When a drone stops hard or lands nose first, its battery must not slide forward. Design the wall in front of it.

- The battery weighs 4 kg. Its front face is 152 mm wide and 66 mm high and starts 6 mm above the tray. Take 3 g, or 118 N.
- The wall stands upright between the tray and a body plate 90 mm above it. Both are 3 mm thick.
- Both have slots for the wall at 45 mm either side of the centre, 2.5 mm wide and 16.7 mm long with round ends.
- Side walls leave 159 mm between them.
- Separate posts carry the tray. This wall must not take their load, and the tray is removed downward for service.
- Weight matters. 300 are needed each year.

A flat wall held at top and bottom is enough here, so I rout it from 2 mm phenolic laminate. It is 156 mm long, which leaves 1.5 mm to each side wall, and 89.6 mm high, so the posts and not the wall set the distance.

Two tenons, 14 mm long, stand on each edge and enter the slots without reaching through the 3 mm sheets. The lower ones are bonded in. The upper ones stay free, so the tray can come down with the wall on it. Small reliefs beside each tenon let the round cutter leave a square shoulder.

Two windows of 54 x 58 mm save weight and leave borders and a middle upright about 16 mm wide. The battery's 118 N bends the three uprights with about 1.7 N m. Their 48 mm of width at 2 mm thickness has a modulus of 32 mm³, which gives 53 MPa. The laminate bears about twice that in bending.

CAD program (FreeCAD, mm):

```python
"""Battery stop, drawn lying flat: y = 0 on the tray's top face, y points up to the body plate, x = 0 is the centre."""

import FreeCAD as App
import Part
from FreeCAD import Vector

POST_L = 90
WALL_T = 2
STOP_L = 156
WALL_RIM = 16
TENON_L = 14
TENON_H = 2.8
TENON_RELIEF = 2.2
STOP_TENONS = 45
WALL_PLAY = 0.4
length = STOP_L
feet = STOP_TENONS
heads = STOP_TENONS
windows = 2


def rounded_plate(x, y, width, height, radius):
    """A plate of the wall's thickness, centred on (x, y), with rounded corners."""
    box = Part.makeBox(width, height, WALL_T, Vector(x - width / 2, y - height / 2, 0))
    return box.makeFillet(radius, [e for e in box.Edges if e.BoundBox.ZLength > WALL_T / 2])


def upright_slot(x, y, separation, width):
    """A slot along y through the wall's thickness, centred on (x, y)."""
    r, h = width / 2, separation / 2
    a, b = Vector(x + r, y - h, 0), Vector(x + r, y + h, 0)
    c, d = Vector(x - r, y + h, 0), Vector(x - r, y - h, 0)
    outline = Part.Wire([
        Part.LineSegment(a, b).toShape(),
        Part.Arc(b, Vector(x, y + h + r, 0), c).toShape(),
        Part.LineSegment(c, d).toShape(),
        Part.Arc(d, Vector(x, y - h - r, 0), a).toShape(),
    ])
    return Part.Face(outline).extrude(Vector(0, 0, WALL_T))


wall = rounded_plate(0, (POST_L - WALL_PLAY) / 2, length, POST_L - WALL_PLAY, 2)

tenons = []
cuts = []
for x, y in [(s * x, y) for x, y in ((feet, 0), (heads, POST_L - WALL_PLAY / 2)) for s in (1, -1)]:
    tenons.append(rounded_plate(x, y, TENON_L, 2 * TENON_H, 0.6))
    for s in (1, -1):  # the cutter's relief beside each tenon
        cuts.append(upright_slot(x + s * (TENON_L + TENON_RELIEF) / 2, y, 1, TENON_RELIEF))

top = POST_L - WALL_RIM
pitch = (length - WALL_RIM) / windows
for i in range(windows):
    x = (i - (windows - 1) / 2) * pitch
    cuts.append(rounded_plate(x, (WALL_RIM + top) / 2, pitch - WALL_RIM, top - WALL_RIM, 10))

wall = wall.multiFuse(tenons).removeSplitter()
wall = wall.cut(cuts).removeSplitter()

result = wall
Part.show(result)
```
